Air at up to 55 °C flows front to rear over a server processor, and a fin stack has to give 135 W to it. The stack is soldered to a copper plate, 78 mm across the stream and 113 mm along it, with flat copper heat pipes flush in its top. From the plate's centre, four spring-loaded screws with 11 mm heads stand 49.5 mm ahead and behind, 31 mm to each side; they must stay reachable from above. Air guides leave 41.5 mm to each side, and there are 63 mm of height above the plate. A light plastic air guide rests on top. 5,000 stacks are needed a year.

The room allows many thin, tall fins, which an extrusion could not give at this spacing. So I stamp plates of 0.4 mm aluminium and zip them together by folded flanges. Aluminium does not take solder, so the stack is nickel plated.

39 fins at 2 mm pitch make a stack 76.4 mm wide, just inside the plate. Each is 62 mm high and 84 mm long, which leaves 2 mm to the screw heads at both ends. Together they offer 39 x 2 x 84 x 62 mm² = 0.41 m², so each square metre carries about 330 W.

The fins stand along the air stream with 1.6 mm between them. Their flanges close the foot, which gives the solder a continuous face on plate and pipes. They also close the top, so the air stays between the fins, and the plastic guide has a flat surface to rest on.

The part in CadQuery (millimetres):

```python
"""Heat sink fins. Zipped plates, stacked along z; their flanges close the foot and the top.

The stack lies on its side here: y points up from the foot, and the air flows along x.
The origin is at the foot of the first fin's outer face, midway along its length.
"""

import cadquery as cq

BOARD_Z = 7.3
BOARD_T = 2
BOARD_TOP = BOARD_Z + BOARD_T
CPU = (56.5, 77.5, 4)
SOCKET_H = 4.7
SINK = (78, 113, 5)
SINK_Z = BOARD_TOP + SOCKET_H + CPU[2]
FIN_T, FIN_PITCH, FIN_COUNT, FIN_LENGTH, FIN_TOP = 0.4, 2, 39, 84, 85

FIN_HEIGHT = FIN_TOP - SINK_Z - SINK[2]
FIN_STACK = (FIN_COUNT - 1) * FIN_PITCH + FIN_T

stack = (
    cq.Workplane("YZ", origin=(-FIN_LENGTH / 2, FIN_HEIGHT / 2, FIN_STACK / 2))
    .rect(FIN_HEIGHT, FIN_STACK)
    .rarray(FIN_PITCH, FIN_PITCH, 1, FIN_COUNT - 1)
    .rect(FIN_HEIGHT - 2 * FIN_T, FIN_PITCH - FIN_T)
    .extrude(FIN_LENGTH)
)

result = stack
```
